This arm carries an elbow drive's torque to a forearm cuff. Datum: elbow axis, X to the wrist, Y up, Z outward.

- Drive hub: face at Z = 6, 43 mm across, 10 mm bore, screw heads 2 mm proud within 25.5 mm, six M4 threads on a 35 mm circle from 0 degrees, 8 mm rim slots at 30 and 210 degrees.
- Fixed ring in between: 44 mm bore, inner face at Z = 0.5, where a 1.5 mm chamfer opens the bore to 47 mm.
- Load cell: 10 mm wide, Z = -0.5 to -12.5, starting at X = 95; cross holes at half its depth, plain for M3 at X = 102.5 and tapped M3 at X = 111.
- Cuff: starts at X = 116, cover at Z = 4. Its two overload pockets, 5 mm deep, lie between radii 43.1 and 53.9 about the forearm's middle (Z = -54), within 15 mm of Y = 0.
- On the inner side: a 48 mm cap on two M2.5 screws, on a 36 mm circle at 90 and 270 degrees, and a 2.2 mm lead. The lead enters the cap at Y = -11.5; at the wrist end it runs at Y = -17.5, in a 7 mm clip on an M2.5 screw at X = 111.5, Y = -10.5.
- A 4 × 2 mm magnet at 210 degrees, Z = -8, facing a switch at radius 26.

Load at X = 136.5, along Y through the forearm's middle: 67 N, once 440 N. Knocks on the cuff: 100 N. Ten yearly.

At ten a year, a boss, a fork, horns and a lead groove in one piece point to printing, in sintered PA12. It is built lying on its inner face, so the bar bends along its layers.

The bar is 30 × 17 mm, but the cap's seat thins it to 14.2 mm beside the hub. There, 440 N × 0.112 m gives about 24 MPa in bending, and the offset arm adds twist. The boss, 43 mm across, passes the ring with 0.5 mm around it. Its root is the weak spot, estimated at 42 to 49 MPa. PA12 breaks at 48 along its layers, but the boss stands across them, where it breaks at about 42. As drawn, the root misses the 440 N overload. The boss must become a separate aluminium disc, 43 mm across and 6 mm thick, with the same peg, dogs and head room. The arm then ends flat at Z = 0, and six M4 × 20 screws clamp it to disc and drive hub, their heads seated at Z = -8.5, in holes reamed to 4 mm through the disc. In the overload, 60 N m and the push itself put at most 650 N across a screw, or 19 MPa on its hole in the arm; the 54 mm offset adds a pull of 450 N, or 8 MPa under its head. It still needs a test: nobody wears the arm until a printed one, so changed, has held 440 N at X = 136.5, along Y through the forearm's middle.

The fork is 10.5 mm wide, which leaves 0.5 mm for a shim beside the load cell. Two horns, 5 mm long, stand 0.9 mm free in the cuff's pockets and bear only in an overload. Their faces are arcs about the forearm's middle, so they take push as well as twist. A hook reaches over the cuff to take knocks. It stands 1.5 mm clear of the cover, so in normal use it carries none of the measured force.

The model, in FreeCAD:

```python
"""Forearm link."""

import FreeCAD as App
import Part
from FreeCAD import Vector
from math import asin, atan2, cos, degrees, hypot, radians, sin, sqrt

PRINT_PLAY = 0.3
PUSH_PLAY = 0.2
CLEAR = {2.5: 2.9, 3: 3.4, 4: 4.5}
FLANGED_BORE = {3: 7.4, 4: 9.8}
INSERT_HOLE = {2: 4, 2.5: 6, 3: 6}
INSERT_WALL = 0.5
CLAMP_EDGE = 1
RECESS_CORNER = 2.5
RECESS_BLEND = 2
FOOT_BACK = -13
HOME = -30
HOME_Z = -8
MAGNET_D = 4
MAGNET_THICK = 2
HUB_D = 43
HUB_BACK = -7.5
HUB_BORE = 10
HUB_SCREW_CIRCLE = 35
HEAD_ROOM_D = 26.5
FINGER_ANGLE = -60
DOG_WIDTH, DOG_CIRCLE, DOG_ANGLES, DOG_HEIGHT = 8, 39, (90, 270), 4
FORE_Z = FOOT_BACK - 0.5
FORE_WIDTH, FORE_END, FORE_BACK, FORE_EDGE = 30, 115, -17, 3
FORE_RECESS_WIDTH, FORE_RECESS_FROM, FORE_RECESS_TO, FORE_RECESS_DEPTH = 10, 33, 86, 4
FORE_HUB_D, FORE_HUB_BACK, FORE_HUB_BLEND, BOSS_ROOT, HUB_SCREW_SEAT, HEAD_ROOM_DEPTH = 48, -14.2, 8, 1.5, -4.5, 2.5
FORK_FROM = 94
FORK_HOLE, FORK_CORNER = 3.2, 1
SHIM_THICK = 0.5
HOOK_FROM, HOOK_POST, HOOK_TO, HOOK_ROOT, HOOK_TOP, HOOK_LEG = 106, 8.5, 139.5, 6.5, 28, 8
HOOK_FACE, HOOK_UNDER, HOOK_BACK, HOOK_CORNER, HOOK_SWEEP = 12.5, 5.5, -2.5, 5, 10
CLIP_X = 111.5
CLIP_Y = -10.5
CLIP_SEAT = -13.2
CLIP_WIDTH = 7
HORN_LENGTH, HORN_INSIDE, HORN_OUTSIDE, HORN_RADII, HORN_ROOT = 5, 6.5, 14, (44, 53), 0.8
SENSOR_LEAD_D = 2.2
SENSOR_LEAD_Y = -17.5
SENSOR_LEAD_Z = -15.6
LEAD_MOUTH = 1.7
GROOVE_WIDTH, GROOVE_Y, GROOVE_BEND, GROOVE_TURNS, KEEPERS_X, KEEPER_LENGTH = 2.6, -11.5, 10, (107, 92), (34, 58, 82), 5
HUB_CAP_CIRCLE = 36
HUB_CAP_ANGLES = (90, 270)
CELL_FROM, CELL_LENGTH, CELL_WIDTH, CELL_DEPTH, CELL_FACE = 95, 55, 10, 12, -0.5
CELL_HOLES, CELL_PITCH = 40, 8.5  # two holes at each end
CELL_X, CELL_Z = CELL_FROM + CELL_LENGTH / 2, CELL_FACE - CELL_DEPTH / 2
CELL_SCREWS = (CELL_HOLES / 2, CELL_HOLES / 2 - CELL_PITCH)
FORK_BOLT_X, FORK_SCREW_X = (CELL_X - x for x in CELL_SCREWS)
SADDLE_CENTRE = -54
ORIGIN, X, Y, Z = Vector(0, 0, 0), Vector(1, 0, 0), Vector(0, 1, 0), Vector(0, 0, 1)


def polar(d, angle):
    return d / 2 * cos(radians(angle)), d / 2 * sin(radians(angle))


def ring_of(d, angles):
    return [polar(d, a) for a in angles]


def face(curves):
    """The flat face inside a closed outline."""
    return Part.Face(Part.Wire(Part.sortEdges([c.toShape() for c in curves])[0]))


def blend(y, ring, dy, dr):
    """Three points of the arc that rounds the corner of a line along X, at y, and a ring round the origin."""
    far = ring + dr
    centre = Vector(sqrt(far ** 2 - (y + dy) ** 2), y + dy, 0)
    on_line, on_ring = Vector(centre.x, y, 0), centre * (ring / far)
    way = (on_line - centre) + (on_ring - centre)
    return [on_line, centre + way * (abs(dy) / way.Length), on_ring]


def edges_at(shape, z):
    """The edges whose centres lie at this height."""
    return [e for e in shape.Edges if abs(e.CenterOfMass.z - z) < 0.01]


def holes(places, d, z0, z1):
    """Round tools along Z."""
    return [Part.makeCylinder(d / 2, abs(z1 - z0), Vector(x, y, min(z0, z1))) for x, y in places]


def block(x0, x1, y0, y1, z0, z1):
    return Part.makeBox(abs(x1 - x0), abs(y1 - y0), abs(z1 - z0), Vector(min(x0, x1), min(y0, y1), min(z0, z1)))


def insert_holes(places, size, face, way):
    """For heat-set inserts, with room under them for the melt and the screw's tip."""
    return holes(places, size + 2 * INSERT_WALL, face, face + way * INSERT_HOLE[size])


def cross_hole(x, z, d, y0, y1):
    """A hole along Y."""
    return Part.makeCylinder(d / 2, y1 - y0, Vector(x, y0, z), Y)


HUB_HOLES = ring_of(HUB_SCREW_CIRCLE, range(0, 360, 60))
HUB_CAP_HOLES = ring_of(HUB_CAP_CIRCLE, HUB_CAP_ANGLES)


def recess(x, y, length, width, face, depth):
    """What a link's recess takes away; its corners and its floor are blended."""
    room = block(x - length / 2, x + length / 2, y - width / 2, y + width / 2, face - depth, face)
    room = room.makeFillet(RECESS_CORNER, edges_at(room, face - depth / 2))
    return room.makeFillet(RECESS_BLEND, edges_at(room, face - depth))


def groove_path():
    """From the clip along the edge of the forearm link's inner face to its hub."""
    wheels = [(x, y - side * GROOVE_BEND, side * GROOVE_BEND) for x, y, side in zip(GROOVE_TURNS, (SENSOR_LEAD_Y, GROOVE_Y), (-1, 1))]
    return [(FORE_END, SENSOR_LEAD_Y, 0), *wheels, (FORE_HUB_D / 3, GROOVE_Y, 0)]


def horn_section():
    """One horn's outline, in the strip of a ring round the arm that both horns lie in."""
    r = 1.5 * HORN_ROOT
    inner, outer = HORN_RADII
    a = blend(HORN_INSIDE, outer, r, -r)
    b = blend(HORN_OUTSIDE, outer, -r, -r)
    c = blend(HORN_OUTSIDE, inner, -r, r)
    d = blend(HORN_INSIDE, inner, r, r)
    y = (HORN_INSIDE + HORN_OUTSIDE) / 2
    section = face([
        Part.Arc(*a), Part.Arc(a[2], Vector(sqrt(outer ** 2 - y ** 2), y, 0), b[2]),
        Part.Arc(*b), Part.LineSegment(b[0], c[0]),
        Part.Arc(*c), Part.Arc(c[2], Vector(sqrt(inner ** 2 - y ** 2), y, 0), d[2]),
        Part.Arc(*d), Part.LineSegment(d[0], a[0]),
    ])
    section.Placement = App.Placement(Vector(FORE_END, 0, SADDLE_CENTRE), App.Rotation(Y, -90))
    return section


def runs(wheels):
    """Heading and length of each straight run of a band round wheels (x, y, radius); it turns left on a positive radius."""
    out = []
    for (x0, y0, r0), (x1, y1, r1) in zip(wheels, wheels[1:]):
        far = hypot(x1 - x0, y1 - y0)
        out.append((degrees(atan2(y1 - y0, x1 - x0) + asin((r0 - r1) / far)), sqrt(far ** 2 - (r0 - r1) ** 2)))
    return out


def turns(wheels):
    """The angle through which the band turns on each wheel between its ends."""
    ways = [heading for heading, _ in runs(wheels)]
    return [(b - a) % 360 if r > 0 else -((a - b) % 360) for a, b, (_, _, r) in zip(ways, ways[1:], wheels[1:])]


def beside(wheel, heading, aside):
    """Where a run leaves its wheel, so far to the right of the band's middle."""
    x, y, r = wheel
    return Vector(x + (r + aside) * sin(radians(heading)), y - (r + aside) * cos(radians(heading)), 0)


def band(wheels, thick):
    ways = [heading for heading, _ in runs(wheels)]
    curves = []
    for aside in (-thick / 2, thick / 2):
        for start, end, way in zip(wheels, wheels[1:], ways):
            curves.append(Part.LineSegment(beside(start, way, aside), beside(end, way, aside)))
        for wheel, way, turn in zip(wheels[1:], ways, turns(wheels)):
            curves.append(Part.Arc(*[beside(wheel, way + turn * k / 2, aside) for k in range(3)]))
    for wheel, way in ((wheels[0], ways[0]), (wheels[-1], ways[-1])):
        curves.append(Part.LineSegment(beside(wheel, way, -thick / 2), beside(wheel, way, thick / 2)))
    return face(curves)


half, cell, cell_back = FORE_WIDTH / 2, CELL_WIDTH / 2, CELL_FACE - CELL_DEPTH
boss, groove_floor, step = HUB_BACK - FORE_Z, SENSOR_LEAD_Z + GROOVE_WIDTH / 2, FORE_HUB_BACK - FORE_BACK

left = blend(half, FORE_HUB_D / 2, FORE_HUB_BLEND, FORE_HUB_BLEND)
right = [Vector(p.x, -p.y, 0) for p in left]
plan = face([
    Part.Arc(*left),
    Part.Arc(left[2], Vector(-FORE_HUB_D / 2, 0, 0), right[2]),
    Part.Arc(*right),
    Part.LineSegment(right[0], Vector(FORE_END, -half, 0)),
    Part.LineSegment(Vector(FORE_END, -half, 0), Vector(FORE_END, half, 0)),
    Part.LineSegment(Vector(FORE_END, half, 0), left[0]),
])
link = plan.translated(Vector(0, 0, FORE_BACK)).extrude(Vector(0, 0, -FORE_BACK))
link = link.makeFillet(FORE_EDGE, [e for e in edges_at(link, 0) if e.CenterOfMass.x < FORE_END - 1])

# The hub's back is sunk for the cap. Its boss reaches through the fixed ring to the drive hub, where a peg centres it and two dogs key it
link = link.cut(Part.makeCone((FORE_HUB_D + 3 * step) / 2, (FORE_HUB_D + PRINT_PLAY) / 2, step, Vector(0, 0, FORE_BACK)))
peg_d, peg_tip = HUB_BORE - PUSH_PLAY, boss + DOG_HEIGHT
steps = [(0, -FORE_EDGE), (FORE_HUB_D, -FORE_EDGE), (FORE_HUB_D, 0), (HUB_D + 2 * BOSS_ROOT, 0), (HUB_D, BOSS_ROOT), (HUB_D, boss),
         (HEAD_ROOM_D, boss), (HEAD_ROOM_D, boss - HEAD_ROOM_DEPTH), (peg_d, boss - HEAD_ROOM_DEPTH),
         (peg_d, peg_tip - 0.5), (peg_d - 1, peg_tip), (0, peg_tip)]
outline = Part.makePolygon([Vector(d / 2, 0, z) for d, z in steps + steps[:1]])
hub = Part.Face(outline).revolve(ORIGIN, Z, 360)
link = link.fuse(hub).removeSplitter()

dog_half, dog_x = (DOG_WIDTH - PUSH_PLAY) / 2, DOG_CIRCLE / 2
rim_x = sqrt((HUB_D / 2) ** 2 - dog_half ** 2)
dog = face([
    Part.Arc(Vector(dog_x, dog_half, 0), Vector(dog_x - dog_half, 0, 0), Vector(dog_x, -dog_half, 0)),
    Part.LineSegment(Vector(dog_x, -dog_half, 0), Vector(rim_x, -dog_half, 0)),
    Part.Arc(Vector(rim_x, -dog_half, 0), Vector(HUB_D / 2, 0, 0), Vector(rim_x, dog_half, 0)),
    Part.LineSegment(Vector(rim_x, dog_half, 0), Vector(dog_x, dog_half, 0)),
]).translated(Vector(0, 0, boss)).extrude(Vector(0, 0, DOG_HEIGHT))
dog = dog.makeChamfer(0.5, edges_at(dog, boss + DOG_HEIGHT))
link = link.fuse([dog.rotated(ORIGIN, Z, a + FINGER_ANGLE) for a in DOG_ANGLES]).removeSplitter()

magnet_x, magnet_y = polar(FORE_HUB_D - 2 * (MAGNET_THICK + PUSH_PLAY), 180 - HOME)
link = link.cut(Part.makeCylinder((MAGNET_D + PUSH_PLAY) / 2, 2 * MAGNET_THICK,
                                  Vector(magnet_x, magnet_y, HOME_Z), Vector(magnet_x, magnet_y, 0)))
link = link.cut(recess((FORE_RECESS_FROM + FORE_RECESS_TO) / 2, 0, FORE_RECESS_TO - FORE_RECESS_FROM, FORE_RECESS_WIDTH, 0, FORE_RECESS_DEPTH))

# The hook guards the cuff against knocks; it stands clear of the cover, so that no force passes the load cell by
points = [Vector(x, y, HOOK_BACK) for x, y in (
    (HOOK_FROM, HOOK_TOP - HOOK_CORNER), (HOOK_FROM, HOOK_ROOT), (HOOK_FROM + HOOK_POST, HOOK_ROOT),
    (HOOK_FROM + HOOK_POST, HOOK_TOP - HOOK_LEG), (HOOK_TO, HOOK_TOP - HOOK_LEG), (HOOK_TO, HOOK_TOP),
    (HOOK_FROM + HOOK_CORNER, HOOK_TOP))]
bend = HOOK_CORNER * (1 - sqrt(0.5))
hook = face([Part.LineSegment(p, q) for p, q in zip(points, points[1:])]
            + [Part.Arc(points[-1], Vector(HOOK_FROM + bend, HOOK_TOP - bend, HOOK_BACK), points[0])])
hook = hook.extrude(Vector(0, 0, HOOK_FACE - HOOK_BACK))
root = min(edges_at(hook, HOOK_FACE), key=lambda e: e.CenterOfMass.y)
hook = hook.makeFillet(HOOK_SWEEP, [root])
hook = hook.makeFillet(2 * CLAMP_EDGE, [
    e for e in hook.Edges if e.BoundBox.ZMax > HOOK_FACE - 0.01
    and (e.BoundBox.ZMin > HOOK_FACE - 0.01 or isinstance(e.Curve, Part.Circle))
    and abs(e.CenterOfMass.y - HOOK_ROOT - HOOK_SWEEP) > 0.01])
hook = hook.cut(block(HOOK_FROM + HOOK_POST, HOOK_TO, 0, HOOK_TOP, HOOK_BACK, HOOK_UNDER))
link = link.fuse(hook).removeSplitter()

# Fork: the load cell lies on its floor; a shim takes up the play, and a bolt and a screw hold it
fork = block(FORK_FROM, FORE_END, -cell, cell + SHIM_THICK, cell_back, 0)
fork = fork.makeFillet(FORK_CORNER, [e for e in edges_at(fork, cell_back / 2) if e.CenterOfMass.x < FORK_FROM + 0.01])
link = link.cut(fork)
link = link.cut(cross_hole(FORK_BOLT_X, CELL_Z, FORK_HOLE, -half, half))
link = link.cut(cross_hole(FORK_SCREW_X, CELL_Z, FORK_HOLE, 0, half))

# Horns of the overload stop
horn = horn_section().extrude(X * HORN_LENGTH)
horn = horn.makeChamfer(0.5, [e for e in horn.Edges if e.CenterOfMass.x > FORE_END + HORN_LENGTH - 0.01])
horns = [horn, horn.mirror(ORIGIN, Y)]
link = link.fuse(horns).removeSplitter()
both = Part.makeCompound(horns)
link = link.makeFillet(HORN_ROOT, [
    e for e in link.Edges if abs(e.CenterOfMass.x - FORE_END) < 0.01
    and both.distToShape(Part.Vertex(e.discretize(3)[1]))[0] < 0.01])

# Round-bottomed groove for the sensor's lead, with keepers that the lead snaps into, and the seat of its clip
groove = band(groove_path(), GROOVE_WIDTH).translated(Vector(0, 0, FORE_BACK)).extrude(Vector(0, 0, groove_floor - FORE_BACK))
groove = groove.makeFillet(SENSOR_LEAD_D / 2, [e for e in edges_at(groove, groove_floor) if abs(e.Length - GROOVE_WIDTH) > 0.01])
for x in KEEPERS_X:
    for side in (1, -1):
        groove = groove.cut(block(x - KEEPER_LENGTH / 2, x + KEEPER_LENGTH / 2, GROOVE_Y + side * LEAD_MOUTH / 2, GROOVE_Y + side * GROOVE_WIDTH,
                                  FORE_BACK, SENSOR_LEAD_Z - LEAD_MOUTH / 2))
link = link.cut(groove)
seat = CLIP_WIDTH / 2 + PRINT_PLAY
link = link.cut(block(CLIP_X - seat, FORE_END, -half, CLIP_Y + seat, FORE_BACK, CLIP_SEAT))
link = link.cut(holes([(CLIP_X, CLIP_Y)], CLEAR[2.5], FORE_BACK, 0))
link = link.cut(holes(HUB_HOLES, CLEAR[4], FORE_BACK, boss))
link = link.cut(holes(HUB_HOLES, FLANGED_BORE[4], FORE_BACK, HUB_SCREW_SEAT))
link = link.cut(insert_holes(HUB_CAP_HOLES, 2.5, FORE_HUB_BACK, 1))

result = link.removeSplitter()
Part.show(result)
```
